Rotary valve spool that lets the oil out of a hydraulic rebar bender. Heights count from the pressure port; angles from above.

- Steel case from -30 to +26 mm, with a 10 mm bore. Two 4 mm ports enter one side: pressure, up to 300 bar, at 0 and drain at +10 mm. They are shut at rest and joined after 75° clockwise.
- Two 5 mm stop pins stand below the case at 12 mm radius, 27.9° either side of the direction opposite the ports.
- A torsion spring of 11 mm bore surrounds the spool from -56 to -36 mm. It must stay on, and shuts the spool against the stops.
- A lever with a 7 mm shank crosses the axis at +42 mm, rising 28°, at rest 52° clockwise from the ports. An M6 screw from above locks it.
- No oil may escape.
- Dusty sites; 3,000 a year.

Holding 300 bar while turning by hand calls for a close, hard, round fit. The spool is turned from 42CrMo4, and its stem is induction hardened and ground to 9.99 mm for the 10 mm bore.

A slot 14 mm long, 4 mm wide and 3.5 mm deep spans both ports when open. At rest it stands 75° away, which leaves 2.4 mm of plain surface between slot and ports. O-ring grooves at -8 and +20 mm keep the leakage inside. 

A 13 mm head rests above the case, and a hole at -32.8 mm takes a 5 mm cross pin. Together they leave 0.4 mm of end play. The same pin meets the stops and takes the spring's hook. A groove near the lower end holds a clip under the spring.

The lever's hole runs slanted through the round head, so it is drilled from a 9 mm spot face, where the drill cannot wander.

CAD program (CadQuery, mm):

```python
"""Spool."""

import math
import cadquery as cq

PITCH = {3: 0.5, 4: 0.7, 5: 0.8, 6: 1, 8: 1.25}
RETURN_PORT = 4
VALVE_LOW = -30
VALVE_TOP = 26
TANK_PORT = (34.5, 10)
SPOOL_D, STEM_D, STEM_TOP, STEM_THREAD, SWING, SLOT_DEEP = 10, 13, 53, 15, 75, 3.5
SPOOL_LOW, STEM_LOW = -60, VALVE_TOP + 0.1
SPOOL_RINGS = [-8, 20]
CLIP_Z = -57.3  # the clip keeps the spring on
SPOOL_GROOVES = [(CLIP_Z - 0.05, CLIP_Z + 1.05, 8), *[(z - 1, z + 1, 7.5) for z in SPOOL_RINGS], (32.5, 34.5, 10.5)]
PIN_D = 5
CROSS_PIN_Z, CROSS_PIN_TURN = VALVE_LOW - PIN_D / 2 - 0.3, SWING / 2  # it keeps the spool in, and meets the stop pins at their roots
LEVER_Z = 42
LEVER_TURN = 218
LEVER_RISE = 28
LEVER_PIN = 7
SPOT_D, SPOT_AT = 9, -4.5  # the lever's hole is drilled from a spot face on the far side


def level(z):
    return cq.Workplane("XY", origin=(0, 0, z))


def radial(z, turn, rise=0):
    """A place on the spool's axis whose z points outward."""
    t, r = math.radians(turn), math.radians(rise)
    x_dir = (math.sin(r) * math.cos(t), math.sin(r) * math.sin(t), -math.cos(r))
    normal = (math.cos(r) * math.cos(t), math.cos(r) * math.sin(t), math.sin(r))
    return cq.Workplane(cq.Plane(origin=(0, 0, z), xDir=x_dir, normal=normal))


stem = level(STEM_LOW).circle(STEM_D / 2).extrude(STEM_TOP - STEM_LOW).edges(">Z").chamfer(2)
spool = (
    level(SPOOL_LOW)
    .circle((SPOOL_D - 0.01) / 2)
    .extrude(STEM_LOW - SPOOL_LOW)
    .edges("<Z")
    .chamfer(0.8)
    .union(stem)
)

for start, end, d in SPOOL_GROOVES:
    spool = spool.cut(level(start).circle((STEM_D + 1) / 2).circle(d / 2).extrude(end - start))

# joins the two ports when the lever is swung
spool = spool.cut(
    radial(TANK_PORT[1] / 2, 270 + SWING)
    .workplane(offset=SPOOL_D / 2)
    .slot2D(TANK_PORT[1] + RETURN_PORT, RETURN_PORT)
    .extrude(-SLOT_DEEP)
)

spool = spool.cut(radial(CROSS_PIN_Z, CROSS_PIN_TURN).circle(PIN_D / 2).extrude(6, both=True))

spot_face = radial(LEVER_Z, LEVER_TURN, LEVER_RISE).workplane(offset=SPOT_AT)
spool = spool.cut(spot_face.circle(SPOT_D / 2).extrude(-STEM_D))
spool = spool.cut(spot_face.circle(LEVER_PIN / 2).extrude(STEM_D - SPOT_AT))

# Blind thread, drilled two pitches deeper.
spool = spool.cut(level(STEM_TOP).circle(6 / 2).extrude(-STEM_THREAD))
spool = spool.cut(level(STEM_TOP).circle((6 - PITCH[6]) / 2).extrude(-(STEM_THREAD + 2 * PITCH[6])))

result = spool
```
